The steering column of a stair climber stands on this cross shaft, swings on it and lifts off it by hand. All positions are from the middle of the shaft.

- Frame plates: inner faces at ±90 mm, with an M8 screw through each on the shaft's axis.
- Column: two open forks, 6.35 mm thick, with inner faces at ±76 mm and slots 20.6 mm wide. They drop on roughly, and must find their place sideways.
- Latch: two upright plates, 4.76 mm thick, with inner faces at ±6.35 mm and holes of 25.6 mm. They are welded on and must stay square and apart.

On the stairs each fork presses with 0.82 kN. The latch plates can load the middle with 1.5 kN. Dirt and damp are normal. We build 150 a year.

Three jobs meet on one shaft: a seat for the forks, a guide that centres them and a jig for the latch plates. I turn it from 28.575 mm S355, which welds well, and zinc plate it after welding.

The bar's full diameter stays as a collar 12.7 mm long in the middle, and the latch plates are pushed against its faces. Beside it the shaft is 25.4 mm, which fits their 25.6 mm holes. With 1.5 kN in the middle of a 180 mm span, this part bends to 1,500 x 45 / 1,609 = 42 MPa.

At 72.7 mm each side it tapers over 3 mm to the 20 mm fork seats. These cones push a fork that lands off centre outward to its place and leave 0.3 mm of side play. The seats run on to ±90 mm. Both ends have M8 threads 16 mm deep, so the shaft also ties the frame.

The part in CadQuery (millimetres):

```python
"""Pivot shaft."""

import math
import cadquery as cq

PITCH = {3: 0.5, 4: 0.7, 5: 0.8, 6: 1, 8: 1.25, 10: 1.5}
BREAK = 0.5  # lead-in chamfers
PLAY = 0.6  # where a welded part slides or seats


def tan(degrees):
    return math.tan(math.radians(degrees))


INNER_Y = 90
AXLE_TAP = 16
COLUMN_Y = 76
PIVOT_D = 20
PIVOT_MID = 25.4
PIVOT_CONE = 3
PIVOT_COLLAR = 28.575
CHEEK_Y = 6.35


def turn(points):
    """Revolves a section (r, z) about Z."""
    return cq.Workplane("XZ").polyline(points).close().revolve(360, (0, 0), (0, 1))


def drill_point(d):
    return d / 2 / tan(59)


def tap_depths(m, depth):
    """For a thread of that depth: how far the tap and the drill go."""
    return depth + PITCH[m], depth + 3 * PITCH[m]


def tapped(m, depth, top):
    """The cutter for a blind tapped hole on the Z axis, down from the height top."""
    core, (thread, deep) = m - PITCH[m], tap_depths(m, depth)
    section = [(0, -1), (m / 2, -1), (m / 2, thread), (core / 2, thread), (core / 2, deep), (0, deep + drill_point(core))]
    return turn([(r, top - z) for r, z in section])


def pivot_outside():
    """Its cones lead the column's forks in sideways."""
    foot, r = COLUMN_Y - PLAY / 2, PIVOT_D / 2
    half = [(PIVOT_COLLAR / 2, CHEEK_Y), (PIVOT_MID / 2, CHEEK_Y), (PIVOT_MID / 2, foot - PIVOT_CONE), (r, foot), (r, INNER_Y - BREAK), (r - BREAK, INNER_Y)]
    return [(r, -z) for r, z in half[::-1]] + half


hole = tapped(8, AXLE_TAP, INNER_Y)

result = (
    turn([(0, -INNER_Y)] + pivot_outside() + [(0, INNER_Y)])
    .cut(hole)
    .cut(hole.mirror("XY"))
)
```
